Sheet up to 6.35 mm thick is pushed by hand against this stop, which sets the hole's distance from the edge anywhere between 12 and 120 mm. It hangs under an arm whose flat underside is 8.6 mm above the die face; the arm has a slot 14.3 mm wide with round ends, from 46.5 to 183 mm behind the punch axis, and a 7/16-14 screw comes down through it to 10 mm below the underside. The die has a radius of 9.5 mm and stands 10.9 mm above the platform that holds it, the throat's back wall is 219 mm behind the axis with a 10 mm fillet under the arm, neighbours stand at 35 mm pitch, and 1,000 stops are wanted each year.

Hand force on a flat face needs no more than S235. The stop is sawn from 25.4 mm wide flat bar and milled so that a tongue stands up from it. The tongue, 14 mm wide and 34 mm long, runs in the slot and keeps the bar from turning as the screw clamps it.

Under the arm the bar is 11.1 mm thick, so it reaches 2.5 mm below the die face and the sheet cannot slip beneath it.

The slot alone does not give the range, so the tapped hole is off centre in the 75 mm length: 62 mm from one end, 13 mm from the other. With the long end forward the face covers 9.5 to 109 mm. Turned end for end it reaches 134 mm, where the rear end meets the throat's fillet. The thread runs through bar and tongue, and the screw engages about 15 mm of it.

CAD program (build123d, mm):

```python
"""Gauge bar. The origin is on the screw's axis at the arm's underside; x runs toward the long end, z up."""

from build123d import *

SLOT_WIDTH = 14.3
UNC_7_16 = (11.11, 1.814, 9.35)
BAR_LENGTH, BAR_WIDTH, BAR_THICK, BAR_TAIL = 75, 25.4, 11.1, 13
TONGUE_WIDTH, TONGUE, TONGUE_BACK, TONGUE_FRONT = SLOT_WIDTH - 0.3, 4.775, -12, 22  # round the screw, in the arm's slot


def tongue():
    """The gauge bar's tongue in plan."""
    with BuildSketch() as plan, Locations(((TONGUE_BACK + TONGUE_FRONT) / 2, 0)):
        SlotOverall(TONGUE_FRONT - TONGUE_BACK, TONGUE_WIDTH)
    return plan.face()


with BuildPart() as bar:
    with Locations((-BAR_TAIL, 0)):
        Box(BAR_LENGTH, BAR_WIDTH, BAR_THICK, align=(Align.MIN, Align.CENTER, Align.MAX))
    extrude(tongue(), TONGUE)
    Hole(UNC_7_16[0] / 2)

result = bar.part
```
